A small floor robot stands on legs like this, each carrying one wheel and one battery holder. Heights are measured down from the underside of the deck, y outward from the robot's centre line, and x along the body from the axle.

- Deck: two 4.54 mm hollow spigots stand out 0.8 mm at x = ±4, y = 18 mm. M3 screws pass through them, with a nut on a 7 mm washer or a 5.6 mm screw head below.
- Wheel: M6 stud, 32 mm down. Its shoulder seats at y = 24 mm. The nut is 10 mm across flats.
- Battery holder: flat back at y = 24 mm, M2 screws at x = 0, 5.5 and 16.5 mm down.
- Floor: 41.5 mm down, with ridges up to 1 mm.
- A servo case reaches y = 7 mm.
- Worst load: 12 N sideways on the wheel at axle height.
- The wheels of a pair must run parallel.

Sixty are needed a year, for dry indoor use.

Wheel and holder seat on one plane and the deck lies square to it, so a single bend makes the part. I use 1 mm 5052-H32, laser-cut, with a 1 mm inside radius that this alloy takes without cracking.

The leg is 15 mm wide. At the bend the side load gives 12 N × 31.5 mm / 2.5 mm³ = 151 MPa, against a yield of about 190 MPa. The two 7 mm washers, 8 mm apart, just fit side by side across this width.

The flange is 12 mm deep and stays 5 mm from the servo. Its washers end 0.5 mm short of the bend radius. The two spigot holes are reamed to 4.5 mm, because they set the wheel's direction. The wheel hole is 6.4 mm and the holder's holes are 2.1 mm. The foot ends 39.5 mm down, which leaves 2 mm above the floor and a full seat for the wheel nut.

The model, in CadQuery:

```python
"""Leg, about the corner of its top and its outer face, 24 mm out from the robot's centre line; the flange points to -y.

The heights among the sizes below count up from the floor. Two screws keep its cell holder upright.
"""

import cadquery as cq

sheet, bend_r = 1.0, 1.0
m2_close = 2.1
m6_clear = 6.4
dowel_bore = 4.5
lead_in = 0.2
screw_y = 18
leg_screw_x = 4
leg_w, leg_y, leg_flange, leg_top, leg_foot = 15, 24, 12, 41.5, 2
wheel_d = 19
holder_z, holder_holes = 47, (11, 22)  # fixing holes to each side of the middle, of which the lower two are used
axle_z = wheel_d / 2
leg_reamed = [(x, screw_y - leg_y, dowel_bore) for x in (-leg_screw_x, leg_screw_x)]
leg_cut = [(axle_z, m6_clear), *[(holder_z - hole, m2_close) for hole in holder_holes]]  # height and diameter
cut = leg_cut

drop = leg_top - leg_foot
angle = (
    cq.Workplane("YZ")
    .polyline([(0, 0), (-leg_flange, 0), (-leg_flange, -sheet), (-sheet, -sheet), (-sheet, -drop), (0, -drop)])
    .close()
    .extrude(leg_w / 2, both=True)
    .edges(cq.selectors.NearestToPointSelector((0, -sheet, -sheet)))
    .fillet(bend_r)
    .edges(cq.selectors.NearestToPointSelector((0, 0, 0)))
    .fillet(bend_r + sheet)
)
for x, y, d in leg_reamed:
    angle = (
        angle.copyWorkplane(cq.Workplane("XY"))
        .pushPoints([(x, y)])
        .cskHole(d, d + 2 * lead_in, 90, depth=sheet)
    )
for z, d in cut:
    angle = angle.cut(cq.Workplane("XZ").moveTo(0, z - leg_top).circle(d / 2).extrude(sheet))

result = angle
```
